A drive wheel of a small indoor robot cart is glued up from two layers inside a rubber tread of 156 mm inner diameter and 14 mm width; this is the inner layer, next to the hub. About the wheel's axis, the hub offers a 10 mm spigot 4 mm long and six M2.5 threads on a 19 mm circle, and its screws pass through both layers, the outer one being 6 mm thick. Dropping off a sill loads the wheel with 85 N at any point of its rim, shared equally by the layers, and the motor adds up to 1.7 N m; four inner layers are needed a year, at low cost.

Low cost and a flat shape point to laser-cut MDF, here 6 mm thick, so the two layers make 12 mm and the tread overhangs them by 1 mm on each side.

Six spokes, 15.5 mm wide, carry a rim about 13 mm deep. The worst place is the rim halfway between two spokes. Taken as a simple beam 71.5 mm long with half the load, it sees 42.5 x 71.5 / 4 / (6 x 12.95² / 6) = 4.5 MPa, far below what MDF bears. The windows take about 35 g out of the layer.

The centre stays solid to a radius of 19.5 mm, round the screws. These sit midway between the spokes in 2.9 mm holes, which the laser cuts along with the outline. A 10.3 mm bore fits over the hub's spigot and centres the wheel. The outside is 155.9 mm, which leaves a thin glue gap under the tread.

The part in FreeCAD (millimetres):

```python
"""Wheel back."""

import math

import FreeCAD as App
import Part
from FreeCAD import Vector

M2_5_CLEAR = 2.9
THICK = 6
DRIVE_R = 86
TREAD_T = 8
GLUE_GAP = 0.05
SPOKES, SPOKE_W, WINDOW_INNER_R, WINDOW_OUTER_R = 6, 15.5, 19.5, 65
HUB_CIRCLE, HUB_SCREW_ANGLE = 19, 30
SPIGOT_D = 10
SPIGOT_PLAY = 0.3
RIM_R = DRIVE_R - TREAD_T - GLUE_GAP


def polar(radius, angle):
    return Vector(radius * math.cos(math.radians(angle)), radius * math.sin(math.radians(angle)), 0)


HUB_HOLES = [polar(HUB_CIRCLE / 2, HUB_SCREW_ANGLE + 360 / SPOKES * k) for k in range(SPOKES)]


def spoked_disc():
    rim = Part.makeCylinder(RIM_R, THICK).cut(Part.makeCylinder(WINDOW_OUTER_R, THICK))
    spoke = Part.makeBox(
        WINDOW_OUTER_R, SPOKE_W, THICK, Vector((RIM_R - WINDOW_OUTER_R) / 2, -SPOKE_W / 2, 0)
    )
    spokes = [spoke.rotated(Vector(0, 0, 0), Vector(0, 0, 1), 360 / SPOKES * k) for k in range(SPOKES)]
    hub = Part.makeCylinder(WINDOW_INNER_R, THICK)
    disc = rim.multiFuse(spokes + [hub]).removeSplitter()
    return disc.cut([Part.makeCylinder(M2_5_CLEAR / 2, THICK, p) for p in HUB_HOLES])


layer = spoked_disc().cut(Part.makeCylinder((SPIGOT_D + SPIGOT_PLAY) / 2, THICK))

result = layer
Part.show(result)
```
